- Closes the back of a gauge's housing and clamps it to the steel inside. Heights are from the flange's seal face, y backward from the axis.
- Front shell: ends at y = 0, from 14.5 to 100 mm, outer radius 14.2 mm. Its lip, 13.1 mm in outer radius, stands 1.2 mm past that. Its top plate, 1.8 mm thick, covers the back too, but for side notches beyond x = ±10.5, cut back to the lip's radius.
- Screws: 2.2 × 13 mm, heads 4.2 mm across, into front bosses at x = ±8.8, heights 20 and 65 mm.
- Steel: neck 13 mm across; disc 22 mm across, underside at 24.5 mm; casing 22 mm across, from 26 to 39 mm.
- Screen can: corners at x = ±7.5, y = 9.5, from 39.7 to 58.2 mm.
- Load: 50 N from any side at 96 mm; the housing must not slide up off the steel.
- Up to 70 °C in use, and 80 °C when the gauge is baked; 5,000 a year.

The screws should squeeze steel, not plastic on plastic. So the cover's edge starts at y = 0.2 and never closes on the front shell, while its floor and two ribs sit 0.04 mm tight on neck and casing.

Each screw head sinks into a well 4.6 mm across and bears at y = 6.2, which leaves 6.8 mm of screw for the front boss. The blocks round the two lower wells reach under the 22 mm disc, with roughly 0.1 mm to spare, and so keep the housing from sliding up.

A rebate of 13.2 mm radius, 1.3 mm deep, takes the front shell's lip. Two ears rise into the notches of the top.

The cover is PC-ABS with a 1.8 mm wall, which clears the can's corners. Every recess faces forward or backward, so a plain two-plate mould with 0.6° of draft makes it without slides.

CAD program (CadQuery, mm):

```python
"""Rear cover. Its screws lie below and above the casing, and clamp both shells on the neck and on the casing's two ends.
The origin is on the gauge's axis at SHELL_Z, 14.5 mm above the flange's seal face. Names that end in _Z or _ZS are
heights above that face."""

from math import radians, tan
import cadquery as cq

NECK_D = 13
CASING_Z = 26
CASING_D = 22
CASING_H = 13
ROOF_Z = CASING_Z + CASING_H
SHELL_Z, TOP_Z, SHELL_R = 14.5, 100, 14.2
SHELL_H = TOP_Z - SHELL_Z
NOTCH_R, TAB_W = 13.1, 21
WALL, INSIDE_R, DRAFT, PLAY, LIP_H = 1.8, 0.5, 0.6, 0.1, 1.2
GRIP, SLIT = 0.04, 0.2  # floors and cradles are tight on the steel, and the seam leaves the screws room to draw
RIB_T, RIB_INSET, REBATE_Y = 1, WALL - 0.4, LIP_H + 3 * PLAY
CRADLE_ZS = (CASING_Z + 2, ROOF_Z - 2)
BOSS_X = 8.8
BOSS_ZS = (20, 65)
BOSS_D = 4.4
CLEAR_D = 2.4
WELL_Y = 4.6
WELL_HS = (8.6, 6.8)
WELL_D = 4.6
HEAD_Y = 6.2


def section(inset, y):
    """The housing's section behind y."""
    return (
        cq.Sketch()
        .circle(SHELL_R - inset)
        .push([(0, y - SHELL_R)])
        .rect(3 * SHELL_R, 2 * SHELL_R, mode="s")
        .reset()
    )


def drafted(sketch, z, height, way):
    """A prism of the housing from z upward, whose level faces close in toward y = way."""
    low, high, far = z - SHELL_Z, z - SHELL_Z + height, SHELL_R + 1
    lean = way * far * tan(radians(DRAFT))
    wedge = (
        cq.Workplane("YZ")
        .polyline([(-far, low - lean), (far, low + lean), (far, high - lean), (-far, high + lean)])
        .close()
        .extrude(far, both=True)
    )
    return cq.Workplane("XY", origin=(0, 0, low - 1)).placeSketch(sketch).extrude(height + 2).intersect(wedge)


def cradle(y):
    """A rib that grips the casing: with the floor on the neck, it passes side loads to the steel."""
    return section(RIB_INSET, y).circle(CASING_D / 2 - GRIP, mode="s")


def screw_cones(y, d, length, way=1):
    """Drafted bosses or holes round the cover screws, d across at y and wider toward y = way."""
    end_r = d / 2 + length * tan(radians(DRAFT))
    cones = [
        cq.Solid.makeCone(d / 2, end_r, length, cq.Vector(x, y, z - SHELL_Z), cq.Vector(0, way, 0))
        for z in BOSS_ZS
        for x in (-BOSS_X, BOSS_X)
    ]
    return cq.Workplane(obj=cq.Compound.makeCompound(cones))


def bosses(y, web_y):
    """Round bosses from y to the rear wall. They stand off the side walls, tied to them by webs."""
    webs = section(RIB_INSET, web_y).rect(2 * BOSS_X, 2 * SHELL_R, mode="s")
    inside = cq.Workplane("XY").placeSketch(section(RIB_INSET, y)).extrude(SHELL_H)
    posts = screw_cones(y, BOSS_D, SHELL_R).intersect(inside)
    for z in BOSS_ZS:
        posts = posts.union(drafted(webs, z - RIB_T / 2, RIB_T, -1))
    return posts


def rear_cover_body():
    """The cover's outside, with a well for each screw head."""
    return drafted(section(0, SLIT), SHELL_Z, SHELL_H, 1).cut(screw_cones(HEAD_Y, WELL_D, SHELL_R))


# the bore's seam lies at the front, clear of the cover
bore = cq.Sketch().push([cq.Location(cq.Vector(0, 0, 0), cq.Vector(0, 0, 1), -90)]).circle(SHELL_R - WALL).reset()
top_seat = (  # leaves two ears, which rise into the top's notches
    cq.Sketch()
    .circle(NOTCH_R + PLAY)
    .push([(0, (SHELL_R + 1) / 2)])
    .rect(TAB_W + 2 * PLAY, SHELL_R + 1)
    .reset()
    .clean()
)
wells = (  # the lower two reach under the base disc, and lock the housing down
    section(RIB_INSET, WELL_Y)
    .push([(0, SHELL_R / 2)])
    .trapezoid(2 * (BOSS_X - RIB_T) - WELL_D, SHELL_R, 90 - DRAFT, mode="s")
    .reset()
)
room = drafted(bore, SHELL_Z + WALL, SHELL_H, 1).faces("<Z").edges().fillet(INSIDE_R)
rebate = (  # rebate for the main shell's lip
    cq.Workplane("XY", origin=(0, 0, WALL + INSIDE_R + 2 * PLAY))
    .placeSketch(cq.Sketch().circle(NOTCH_R + PLAY).rect(2 * SHELL_R, 2 * REBATE_Y, mode="i"))
    .extrude(SHELL_H)
)

cover = (
    rear_cover_body()
    .cut(cq.Workplane("XY").circle(NECK_D / 2 - GRIP).extrude(SHELL_H + 1))
    .cut(room)
    .cut(drafted(top_seat, TOP_Z - WALL - PLAY, 2 * WALL, 1))
    .cut(rebate)
)
for z in CRADLE_ZS:
    cover = cover.union(drafted(cradle(REBATE_Y), z, RIB_T, -1))
cover = cover.union(bosses(SLIT, REBATE_Y))
for z, height in zip(BOSS_ZS, WELL_HS):
    cover = cover.union(drafted(wells, z - height / 2, height, -1))
cover = cover.cut(screw_cones(HEAD_Y, WELL_D, SHELL_R)).cut(screw_cones(HEAD_Y, CLEAR_D, HEAD_Y, -1))

result = cover
```
